On the switch's upright panel, three small transformers stand one above the other at 60 mm pitch. We want a cover over them that shields their 277 V connections and carries their terminal strip. 300 a year, in a rainproof cabinet that may stand outdoors.

Take the middle transformer's centre as datum, in mm. Each transformer is 64 wide, 34 high and 35 deep, and its wires rise to 54 off the panel. The wires are tied down 42 to the right and leave at the bottom. The strip stands upright, centred 12 to the left; it is 28 wide and 17 thick, with M4 screws 106 apart.

A clear outer cover encloses all this. Its top is 116 off the panel, and its right wall, 67 to the right, ends 6 above the panel. An insulating barrier stands 73.5 to the right, from 14 above the datum upward and 6 off the panel; no screwdriver gets behind it. On the left, keep within 65. The transformers give off some heat.

A top hat, open above and below, covers the transformers and still lets warm air rise past them. The wires leave by the lower end. It is 190 long, about 18 more than the row of transformers at each end.

It is 65 high. Inside, that leaves 9.5 over the wires; outside, the strip ends at 82, with 34 left for its own wires under the outer cover. The hat is 100 wide and set 12 to the right of the transformers, so 28 mm are free on the side where the wires are tied. Its wall stays 5 clear of the outer cover.

The feet reach out 20. The right one slips under the outer cover's wall: 1.5 of sheet and a 3.1 screw head fit its gap of 6. This foot has a single screw, level with the middle transformer and 14 below the barrier's edge, where a screwdriver reaches it. The left foot has two.

Galvanised sheet, 1.5 thick, is laser-cut, brushed along its edges and folded. The cabinet keeps rain off it, and the zinc guards the thin cut edges against damp, so it needs no paint. Pressed-in nuts hold the strip.

The part in build123d (millimetres):

```python
"""Interface cover.

The origin lies on the panel in the middle of the cover, 12 to the right of the middle transformer's centre; x points right, y up and z out of the panel."""

from math import atan2, cos, degrees, radians, sin
from build123d import *

CLEAR = {3: 3.4, 4: 4.5, 5: 5.5, 6: 6.6, 8: 9, 10: 11, 12: 13.5}
CLINCH_HOLE = {4: 5.4, 5: 6.4}
THIN_T = 1.5
HAT_FOOT = 20
STRIP_PITCH = 11
STRIP_WAYS = {"Control strip": 16, "Drive strip": 12, "Interface strip": 8, "Start strip": 4}
STRIP_SCREWS = {name: ways * STRIP_PITCH + 18 for name, ways in STRIP_WAYS.items()}
INTERFACE_AT, INTERFACE_W, INTERFACE_SPAN, INTERFACE_H, INTERFACE_SCREWS = (-183, 560), 190, 100, 65, 120
INTERFACE_STRIP_AT = (INTERFACE_AT[0] - 24, INTERFACE_AT[1])  # its wires fan out inside the outer cover


def polar(r, angle):
    return r * cos(radians(angle)), r * sin(radians(angle))


def outline(*points):
    """A polygon; a third number at a corner is its radius."""
    with BuildSketch() as shape:
        Polygon(*[p[:2] for p in points], align=None)
        for x, y, *radius in points:
            if radius:
                fillet(shape.vertices().sort_by_distance((x, y))[0], radius[0])
    return shape.sketch


def folded(t, r, *line):
    """The section of a sheet of thickness t, folded along its middle line to the inside radius r."""
    ways = [degrees(atan2(b[1] - a[1], b[0] - a[0])) for a, b in zip(line, line[1:])]
    left, right = [], []
    for (x, y), before, after in zip(line, ways[:1] + ways, ways + ways[-1:]):
        bend = (after - before + 180) % 360 - 180
        dx, dy = polar(t / 2 / cos(radians(bend / 2)), before + bend / 2 + 90)
        left.append((x + dx, y + dy, r + t * (bend < 0)) if bend else (x + dx, y + dy))
        right.append((x - dx, y - dy, r + t * (bend > 0)) if bend else (x - dx, y - dy))
    return outline(*right, *reversed(left))


def hat(span, height, width):
    """A top-hat bracket of thin sheet that stands on z = 0, its feet along x."""
    side, foot, top = (span - THIN_T) / 2, span / 2 + HAT_FOOT, height - THIN_T / 2
    with BuildPart() as bracket:
        with BuildSketch(Plane.XZ):
            add(folded(THIN_T, THIN_T, (-foot, THIN_T / 2), (-side, THIN_T / 2), (-side, top), (side, top), (side, THIN_T / 2), (foot, THIN_T / 2)))
        extrude(amount=width / 2, both=True)
    return bracket.part


INTERFACE_FEET = [(s * (INTERFACE_SPAN + HAT_FOOT) / 2, k * INTERFACE_SCREWS / 2) for s, k in ((-1, -1), (-1, 1), (1, 0))]  # the right one is below the barrier

with BuildPart() as cover:
    add(hat(INTERFACE_SPAN, INTERFACE_H, INTERFACE_W))
    with Locations(*INTERFACE_FEET):
        Hole(CLEAR[4] / 2)
    with Locations((INTERFACE_STRIP_AT[0] - INTERFACE_AT[0], 0)), GridLocations(0, STRIP_SCREWS["Interface strip"], 1, 2):
        Hole(CLINCH_HOLE[4] / 2)

result = cover.part
```
